- Fixed core of a drone's rotor motor: it carries the bearings and centres the stator.
- Datum z = 0: top of the motor mount, which has a 48 mm recess 3 mm deep and four M6 threads on a 66 mm circle.
- Two ball bearings, 20 × 42 × 12 mm: the lower from z = 10 to 22, the upper from 52 to 64. A wave spring, 2.5 mm high when fitted, goes under the upper one.
- Stator: 50 mm bore, foot at z = 7, held by the same four screws. It has four spokes, 20 mm wide, at the screws.
- Cooling air rises between those spokes.
- The turning bell's underside is at z = 65.5.
- Rotor pull 628 N upward through the lower bearing; torque 40 N·m peak.
- Hot motor, rain; 480 a year.

Bearing seats, stator seat and spigot must share one axis, so the base is turned, from 6061-T6 bar. Milling then opens the foot.

The rotor pulls upward, so the lower bearing is put in from below against a shoulder, where the bore narrows to 37 mm. Thrust goes into solid metal, and a circlip below only retains the bearing. Its seat is 41.98 mm, for a press fit with retaining compound, because aluminium grows away from the steel ring when hot. The upper seat is 42 mm, so that ring can slide under its spring.

The hub is 49.95 mm outside, to centre the stator, and leaves 2.7 mm of wall at the circlip groove. The 7 mm foot, 82 mm across, is cut into four spokes 20 mm wide that line up with the stator's, so the air passes. At 40 N·m each screw sees 40 / 0.033 / 4 = 303 N.

The model, in OpenSCAD:

```openscad
// Motor base. The lower bearing is pressed in with retaining compound, and lies between a shoulder and a circlip when the motor is hot.
// Here z counts from the axis of the drone's arm, so the top of the motor mount, the brief's z = 0, is at z = 64.

$fn = 192;
eps = 0.01;

CLEAR = 6.6;
LEAD_IN = 0.5;
MOUNT_TOP = 64;
MOTOR_PCD = 66;
PILOT_D = 48;
PILOT_H = 2;
PILOT_PLAY = 0.05;
BASE_D = 82;
BASE_T = 7;
BASE_HUB_D = 50;
BASE_TOP = 128;
BASE_BORE = 37;
BASE_HUB_CHAMFER = 1;
SPOKES = 4;
SPOKE = [[29, 20], [60, 20]];  // radius and width at two places; air passes between the spokes of base and stator
SPOKE_R = 5.5;
BEARING_OD = 42;
BEARING_W = 12;
BEARING_PRESS = 0.02;
LOWER_BEARING_Z = 74;
WAVE_H = 2.5;
CIRCLIP_D = 44.5;
CIRCLIP_GROOVE = 1.85;
UPPER_BEARING_Z = BASE_TOP - BEARING_W;
STATOR_Z = MOUNT_TOP + BASE_T;

BASE_FOOT = MOUNT_TOP - PILOT_H;
PILOT_R = (PILOT_D - PILOT_PLAY) / 2;
BASE_HUB_R = (BASE_HUB_D - PILOT_PLAY) / 2;
SEAT_R = BEARING_OD / 2;
TIGHT_R = SEAT_R - BEARING_PRESS / 2;

BASE_OUTSIDE = [
    [PILOT_R - LEAD_IN, BASE_FOOT],
    [PILOT_R, BASE_FOOT + LEAD_IN],
    [PILOT_R, MOUNT_TOP],
    [BASE_D / 2, MOUNT_TOP],
    [BASE_D / 2, STATOR_Z],
    [BASE_HUB_R, STATOR_Z],
    [BASE_HUB_R, BASE_TOP - BASE_HUB_CHAMFER],
    [BASE_HUB_R - BASE_HUB_CHAMFER, BASE_TOP]
];
BASE_INSIDE = [
    [SEAT_R + LEAD_IN, BASE_TOP],
    [SEAT_R, BASE_TOP - LEAD_IN],
    [SEAT_R, UPPER_BEARING_Z - WAVE_H],
    [BASE_BORE / 2, UPPER_BEARING_Z - WAVE_H],
    [BASE_BORE / 2, LOWER_BEARING_Z + BEARING_W],
    [TIGHT_R, LOWER_BEARING_Z + BEARING_W],
    [TIGHT_R, BASE_FOOT + LEAD_IN],
    [TIGHT_R + LEAD_IN, BASE_FOOT]
];

// The point that lies so far ahead and to the left, looking along the angle.
function step(angle, ahead, left = 0) =
    [ahead * cos(angle) - left * sin(angle), ahead * sin(angle) + left * cos(angle)];

// The room between two of so many ribs, about the X axis; a rib is given by its radius and width at two places.
module gap_sketch(count, rib, radius) {
    a = step(180 / count, rib[0][0], -rib[0][1] / 2);
    b = step(180 / count, rib[1][0], -rib[1][1] / 2);
    offset(r = radius) offset(delta = -radius)
        polygon([a, [a.x, -a.y], [b.x, -b.y], b]);
}

module base() {
    difference() {
        rotate_extrude() polygon(concat(BASE_OUTSIDE, BASE_INSIDE));

        // circlip groove
        translate([0, 0, LOWER_BEARING_Z - CIRCLIP_GROOVE])
            cylinder(d = CIRCLIP_D, h = CIRCLIP_GROOVE);

        // gaps between the spokes
        translate([0, 0, MOUNT_TOP - eps])
            linear_extrude(BASE_T + 2 * eps)
                for (k = [0 : SPOKES - 1])
                    rotate(360 / SPOKES * k) gap_sketch(SPOKES, SPOKE, SPOKE_R);

        // motor screws
        for (k = [0 : 3])
            rotate(45 + 90 * k)
                translate([MOTOR_PCD / 2, 0, MOUNT_TOP - eps])
                    cylinder(d = CLEAR, h = BASE_T + 2 * eps);
    }
}

base();
```
